This part joins four legs to the slewing reducer of a palletizing arm. The datum is the slewing axis and the legs' top plane.

1. Each leg's head is 215 mm square, centred at (±282.5, ±362.5). It has M16 threads at (±313, ±393), (±215, ±420) and (±340, ±295).
2. Dowels of 10 mm stand in two legs, at (265, 425) and (-265, -425).
3. The reducer's flange is 500 mm across and sits 60 mm up. It has a 440 mm spigot, 8 mm long, sixteen M12 threads on a 470 mm circle, and one 10 mm dowel on that circle. One thread lies on +x, and the dowel at 11.25 degrees, midway to the next thread toward +y.
4. Cables rise through the middle. The reducer's carrier, 430 mm across, turns there and reaches 10 mm below the flange's face; its sixteen M12 screws go in from below, on a 404 mm circle.
5. A 50 mm post, held by an M16 screw, stands at (370, 30), 55 mm up.
6. Loads are 27 kN m of overturning and 12 kN m of slewing torque.
7. 20 a year.

A thick plate with a large hole suits a sand casting in ductile iron: the core forms the hole, so little is left to machine away. The plate is 820 x 960 x 55 mm with its corners cut off.

The reducer sits on a pad 520 mm across and 5 mm high, so the accurate face stays small. The 440 mm bore runs right through, which centres the spigot and leaves the middle open for cables, the turning carrier and its screws. The flange's own sixteen M12 screws come from below through plain holes. Overturning adds 4 x 27 / (16 x 0.47) = 14 kN to the worst one.

The spigot already centres the reducer, so its dowel enters a slot 12 mm long that points at the axis and only fixes the angle. Of the legs' two dowels, one has a round hole and the other a slot, so a small error in their spacing cannot jam the joint. One blind M16 thread takes the post.

CAD program (CadQuery, mm):

```python
"""Pedestal top."""

import math
import cadquery as cq

PITCH = {3: 0.5, 4: 0.7, 5: 0.8, 6: 1, 8: 1.25, 10: 1.5, 12: 1.75, 16: 2, 20: 2.5, 22: 1.5}
CLEAR = {3: 3.4, 4: 4.5, 5: 5.5, 6: 6.6, 8: 9, 10: 11, 12: 13.5, 16: 17.5, 20: 22}
UP = (0, 0, 1)
DOWN = (0, 0, -1)
DRAFT = 1.5
DOWEL = (10, 36)
DOWEL_HOLE = 19
LEAD_IN = 1
DOWEL_SLOT = (12, 10.02)  # long and wide (10 F7): where a spigot or a first dowel centres, this one only clocks
LEG_AT = (375, 455)
LEG_TOP_SCREWS = [(-62, -62), (-160, -35), (-35, -160)]
LEG_TOP_DOWEL = (-110, -30)
DECK, DECK_CORNER, DECK_PAD, DECK_PAD_D = (820, 960, 55), 135, 5, 520
ZERO_POST_AT = (370, 30)
WAIST_SPIGOT = 440
WAIST_CASE_BOLTS = (16, 470)


def polar(r, angle):
    return r * math.cos(math.radians(angle)), r * math.sin(math.radians(angle))


def turned(points):
    """A solid revolved about z, from (radius, z) corners."""
    return cq.Workplane("XZ").polyline(points).close().revolve(360, (0, 0), (0, 1))


def tap(size, depth, over=3):
    """Blind threads; the tap drill goes so many pitches further."""
    core, end = (size - PITCH[size]) / 2, depth + over * PITCH[size]
    return turned([(0, 0), (size / 2, 0), (size / 2, -depth), (core, -depth), (core, -end), (0, -end - 0.6 * core)])


def dowel_slot(x, y, z, out):
    """It points at the piece's z axis, so that the dowel bears on its flanks alone."""
    face = cq.Plane(origin=(x, y, z), xDir=(x, y, 0), normal=out)
    return cq.Workplane(face).slot2D(*DOWEL_SLOT).extrude(-DOWEL_HOLE)


def pedestal_top_skin():
    x, y, c = DECK[0] / 2, DECK[1] / 2, DECK_CORNER
    corners = [(i * a, j * b) for i, j in ((1, 1), (-1, 1), (-1, -1), (1, -1)) for a, b in ((x, y - c), (x - c, y))[::i * j]]
    outline = cq.Sketch().polygon([*corners, corners[0]]).vertices().fillet(40)
    deck = cq.Workplane("XY").placeSketch(outline).extrude(DECK[2], taper=DRAFT).faces(">Z").edges().fillet(10)
    slope = math.tan(math.radians(DRAFT))
    z0, z1 = DECK[2] - 5, DECK[2] + DECK_PAD
    pad = turned([(0, z0), (DECK_PAD_D / 2 - slope * z0, z0), (DECK_PAD_D / 2 - slope * z1, z1), (0, z1)])
    return deck.union(pad)


DECK_SCREWS = [(i * (LEG_AT[0] + x), j * (LEG_AT[1] + y)) for i in (1, -1) for j in (1, -1) for x, y in LEG_TOP_SCREWS]
DECK_DOWELS = [(i * (LEG_AT[0] + LEG_TOP_DOWEL[0]), i * (LEG_AT[1] + LEG_TOP_DOWEL[1])) for i in (1, -1)]
# between the first two screws of the ring
DECK_SLOT = polar(WAIST_CASE_BOLTS[1] / 2, 180 / WAIST_CASE_BOLTS[0])

top = (
    pedestal_top_skin()
    .faces(">Z").workplane(origin=(0, 0, 0))
    .hole(WAIST_SPIGOT)
    .faces(">Z").edges(cq.selectors.RadiusNthSelector(0)).chamfer(LEAD_IN)
    .faces(">Z").workplane(origin=(0, 0, 0))
    .polarArray(WAIST_CASE_BOLTS[1] / 2, 0, 360, WAIST_CASE_BOLTS[0])
    .hole(CLEAR[12])
    .faces(">Z").workplane(origin=(0, 0, 0))
    .pushPoints(DECK_SCREWS)
    .hole(CLEAR[16])
)

# a blind hole that ends in the drill's point
dowel_hole = turned([(0, 0), (DOWEL[0] / 2, 0), (DOWEL[0] / 2, DOWEL_HOLE), (0, DOWEL_HOLE + 0.3 * DOWEL[0])])

result = (
    top.cut(dowel_hole.translate((*DECK_DOWELS[0], 0)))
    .cut(dowel_slot(*DECK_DOWELS[1], 0, DOWN))
    .cut(dowel_slot(*DECK_SLOT, DECK[2] + DECK_PAD, UP))
    .cut(tap(16, 28).translate((*ZERO_POST_AT, DECK[2])))
)
```
